- Closes the underside and connector end of a server power supply, and lets in 3.2 l/s of cooling air at that end.
- Datum: mid-width, front face, underside of the closed case; x right, y back, z up, in mm.
- Upper shell: inner wall faces at x ±26.45, lower wall edges at z 0.8, rear end at y 230. The bay outside is 55.5 wide.
- Front panel: bottom flange rests at z 0.8, with an M3 thread at (11.4, 5). Its side flanges lie against the walls back to y 8 and down to z 3.2.
- M3 × 4 screws enter through both walls at y 114.5, z 6 and at y 224.5, z 20.5.
- Fan: x −16.3 to 23.7, y 24 to 52, underside at z 0.1.
- Circuit board: leaves at the rear, underside at z 33.6.
- Part of a 150 N forward pull arrives at the front screw.
- 100,000 a year.

The fan reaches almost to the underside, so the floor needs a window there, cut on through the right-hand bend. The rest is a shallow tray of 0.8 mm galvanised steel from a progressive die.

Lips 10 mm high stand inside the walls and carry the middle screws. Ahead of y 9 they drop to 2.6 mm, to pass under the panel's flanges. The rear wall folds up to 31.5 mm, 2.1 mm below the board, and two ears on it take the rear screws.

Plain sheet would give under two turns of M3. Collars drawn 1 mm inward give 3.6, good for 0.4 N m. The front screw is countersunk, so the underside slides freely.

The rear wall has 38 staggered holes of 5 mm, 746 mm² in all, so air enters at 4.3 m/s. A flat tab in a gap of the right lip bears on the wall's lower edge and sets the height. It stands 0.35 mm outside the wall, within the bay's play.

CAD program (CadQuery, mm):

```python
"""Lid."""

import cadquery as cq

W = 54.5
L = 230
T, R = 0.8, 0.8
BEND = R + T
INNER = W / 2 - T - 0.05  # outside of the flanges that lie within the side walls
FACE = INNER - BEND  # half width of front panel, floor and rear grille, between their bends
M3 = 3
M3_CLEAR = 3.4
CSK_D = 5.4
CSK_CONE = 120
COLLAR_H = 1
FRONT_SCREW = (11.4, 5)
LIP_SCREW, REAR_SCREW = (114.5, 6), (224.5, 20.5)  # y, z
LIP_H, LIP_LOW, LIP_Y = 10, 2.6, (9, L - 3)
SEAT_X, SEAT_Y, SEAT_R = 27.6, (88, 94), 1.5
SEAT_GAP = (SEAT_Y[0] - 1, SEAT_Y[1] + 1)
REAR_H, EAR_Z, EAR_L = 31.5, (13, 28), 10
VENT_D, VENT_PITCH, VENT_Z, VENT_COLUMNS, VENT_ROWS = 5, (5.9, 5.2), 6, 8, 5  # staggered
VENTS = [
    ((i - (VENT_COLUMNS - j % 2 - 1) / 2) * VENT_PITCH[0], VENT_Z + j * VENT_PITCH[1])
    for j in range(VENT_ROWS)
    for i in range(VENT_COLUMNS - j % 2)
]
FAN_L = 28
FAN_X = 3.7
FAN_Y = 24
LUG_Y = FAN_Y + FAN_L
WINDOW_X = (FAN_X - 20.6, FAN_X + 20.6)
LID_WINDOW = ((WINDOW_X[0], INNER), (FAN_Y - 0.5, LUG_Y + 0.5))


def span(xs, ys, zs):
    """A block between two x, two y and two z."""
    return cq.Workplane("XY", origin=(xs[0], ys[0], zs[0])).box(
        xs[1] - xs[0], ys[1] - ys[0], zs[1] - zs[0], centered=False
    )


def folded(outer, inner, bends):
    """A bent strip between an outer and an inner block, rounded at the bends."""
    return outer.edges(bends).fillet(BEND).cut(inner.edges(bends).fillet(R))


def tapped_collars(body, places):
    """3.6 turns of thread, as much as the sheet gives; its screw is tightened to 0.4 N m."""
    collars = (
        cq.Workplane("YZ", origin=(INNER - T - COLLAR_H, 0, 0))
        .pushPoints(places)
        .circle((M3 + T) / 2)
        .extrude(T + COLLAR_H)
    )
    holes = cq.Workplane("YZ").pushPoints(places).circle(M3 / 2).extrude(INNER, both=True)
    return body.union(collars).union(collars.mirror("YZ")).cut(holes)


# Floor with two lips, which stay low under the front panel's flanges
lid = folded(
    span((-INNER, INNER), (0, LIP_Y[1]), (0, LIP_H)),
    span((T - INNER, INNER - T), (0, LIP_Y[1]), (T, LIP_H)),
    "|Y and <Z",
).cut(span((-INNER, INNER), (0, LIP_Y[0]), (LIP_LOW, LIP_H)))

# Rear grille with two ears
grille = folded(
    span((-FACE, FACE), (LIP_Y[1], L), (0, REAR_H)),
    span((-FACE, FACE), (LIP_Y[1], L - T), (T, REAR_H)),
    "|X and >Y and <Z",
)
ears = folded(
    span((-INNER, INNER), (L - EAR_L, L), EAR_Z),
    span((T - INNER, INNER - T), (L - EAR_L, L - T), EAR_Z),
    "|Z and >Y",
)
vents = cq.Workplane("XZ", origin=(0, L, 0)).pushPoints(VENTS).circle(VENT_D / 2).extrude(T)
lid = lid.union(grille).union(ears).cut(vents)

# Fan window, through the right bend
lid = lid.cut(span(*LID_WINDOW, (0, LIP_LOW)))

# A tab, left flat in a gap of the right lip, seats the lid on the wall's edge
seat = span((FACE - T, SEAT_X), SEAT_Y, (0, T)).edges("|Z and >X").fillet(SEAT_R)
lid = lid.cut(span((FACE - T, INNER), SEAT_GAP, (0, LIP_H))).union(seat)

# Front screw, countersunk from below
lid = (
    lid.copyWorkplane(cq.Workplane("YX", origin=(*FRONT_SCREW, 0)))
    .pushPoints([(0, 0)])
    .cskHole(M3_CLEAR, CSK_D, CSK_CONE, depth=T)
)

lid = tapped_collars(lid, [LIP_SCREW, REAR_SCREW])

result = lid
```
